Two shallow covers close the sides of a robot's wrist against coolant mist and chips, and each needs a seal that survives repeated opening. The joint face has a round rear end of 55 mm radius and a round front end of 37 mm radius, with centres 72 mm apart. Gently crowned flanks of 260 mm radius join them. The land is 14 mm wide, but for two places on the far side. Taking the rear centre as zero, M4 screws pass at 30 mm back and 35 mm up and down, and at 78 mm forward and 27 mm up and down. On the far side, draft sets the face's outer edge 0.6 mm further in, and two 11 mm screw wells, 93 mm forward and 15 mm up and down, leave only 5.1 mm of land outside them. Both faces are milled flat. Both sides use the same seal, so the need is 3,000 a year.

Milled faces and four screws need only a thin flat seal. Oil-resistant NBR, 1 mm thick, is squeezed to 0.8 mm, which takes up small errors without bowing the cover between its screws.

A steel-rule die cuts outline, opening and holes in one stroke. At 3,000 a year that is cheaper than moulding a profiled ring, and it needs no groove in the castings.

The outer edge lies 2.5 mm inside the 55 and 37 mm outline. Rubber keeps its volume: with its edge only 0.4 mm inside, a band squeezed by 0.2 mm would spread about 1.7 mm each way, and stand 1.3 mm out of the near joint and 1.9 mm out of the far one. From 2.5 mm inside it spreads by 1.4 mm, and no rubber shows. Outside the far side's wells 3.2 mm of rubber is still left, so the seal holds there too. The band is 12.5 mm wide, and its inner edge lies 1 mm past the land. The screw holes are 4.5 mm, and at least 2.9 mm of rubber remains round each, 1.9 mm of it on the land, so the seal runs unbroken past the screws. The shape is the same above and below its centre line, so one gasket fits both sides.

CAD program (build123d, mm):

```python
"""Wrist cover gasket."""

import math
from functools import cache
from build123d import *

CLEARANCE = {3: 3.4, 4: 4.5, 5: 5.5, 6: 6.6, 8: 9, 10: 11, 12: 13.5, 20: 22}
GASKET = 1
CHEEK_RIM = 14
CHEEK_R, CHEEK_TIP_R, CHEEK_TIP_X = 55, 37, 72
COVER_SCREWS = [(x, side * z) for x, z in ((-30, 35), (78, 27)) for side in (-1, 1)]


def prism(sketch, on, height, taper=0):
    with BuildPart() as solid:
        with BuildSketch(on):
            add(sketch)
        extrude(amount=height, dir=on.z_dir, taper=taper)
    return solid.part


def cheek_outline(inset=0):
    """Two circles joined by gently crowned flanks."""
    flank = 260
    a, b = flank - CHEEK_R, flank - CHEEK_TIP_R
    x = (a * a - b * b + CHEEK_TIP_X ** 2) / (2 * CHEEK_TIP_X)
    centre = Vector(x, -math.sqrt(a * a - x * x))
    rear, middle, front = (centre + (Vector(u, 0) - centre).normalized() * (flank - inset) for u in (0, CHEEK_TIP_X / 2, CHEEK_TIP_X))
    with BuildSketch() as sketch:
        with BuildLine():
            ThreePointArc(front, middle, rear)
            ThreePointArc(rear, (inset - CHEEK_R, 0), (rear.X, -rear.Y))
            ThreePointArc(*[(point.X, -point.Y) for point in (rear, middle, front)])
            ThreePointArc((front.X, -front.Y), (CHEEK_TIP_X + CHEEK_TIP_R - inset, 0), front)
        make_face()
    return sketch.sketch


def punched(sketch, holes, size):
    with BuildSketch() as flat:
        add(sketch)
        with Locations(*holes):
            Circle(CLEARANCE[size] / 2, mode=Mode.SUBTRACT)
    return flat.sketch


def wrist_gasket_flat():
    return punched(cheek_outline(2.5), COVER_SCREWS, 4) - cheek_outline(CHEEK_RIM + 1)  # squeezed, its outer edge spreads by 1.4


@cache
def make_wrist_cover_gasket():
    return prism(wrist_gasket_flat(), Plane.XY, GASKET)


result = make_wrist_cover_gasket()
```
